A copper bus bar, 40 x 6 with corners of radius 1, needs insulating between its outlet contact and its joint. Please design that short sleeve.

Measured along the bar from the contact's middle, the contact leaves end at 21 and the joint's plates begin at 52. Both need bare metal. Between them, at 30.5 to 42.5, the bar passes through a moulded frame whose eye is 7.1 x 41.1, and the sleeved bar must slide through it at assembly.

The next bar's face is 10 mm away. The system runs at 600 V, and the bar gets as hot as 95 °C. In a fault the bar presses on the frame with about 2.2 kN, through the sleeve. We need 4,000 a year.

The eye leaves 1.1 over the bar each way, so the wall must stay near half a millimetre. That rules out a moulded tube and points to film. I take two layers of polyester film of class 130 °C, 0.4 together, wound on a mandrel slightly larger than the bar. The sleeved bar is then 6.8 x 40.8 and keeps 0.3 of play in the eye.

The sleeve is 28 long, from 22 to 50. That leaves 1 mm to the contact leaves and 2 to the joint's plates, and it covers the whole frame with over 7 mm to spare at each end. Its corners follow the bar's, with an outside radius of 1.4. It is slid on loose, then shrunk and bonded by heat.

The model, in CadQuery:

```python
"""Rear sleeve B. The bar's middle line is the y axis. y = 0 is the sleeve's end beside the contact, 22 from the contact's middle; the joint lies toward +y."""

import cadquery as cq

BAR_T, BAR_H, BAR_R = 6, 40, 1
FILM = 0.4  # two layers of polyester
SLEEVE_END = 196
OUTLET_Y = 116
ROW_Y = 30  # each row of contacts, from the outlet's middle
BARE_L = 44
TAP_YS = [OUTLET_Y - ROW_Y, OUTLET_Y + ROW_Y] * 2  # by pole


def across(y):
    """The plane of x and z at y; it extrudes toward -y, the contact's side."""
    return cq.Workplane("XZ", origin=(0, y, 0))


length = SLEEVE_END - TAP_YS[1] - BARE_L / 2
inner = 0
outer = FILM

film = (
    across(length)
    .rect(BAR_T + 2 * outer, BAR_H + 2 * outer)
    .extrude(length)
    .edges("|Y")
    .fillet(BAR_R + outer)
)
bore = (
    across(length)
    .rect(BAR_T + 2 * inner, BAR_H + 2 * inner)
    .extrude(length)
    .edges("|Y")
    .fillet(BAR_R + inner)
)

result = film.cut(bore)
```
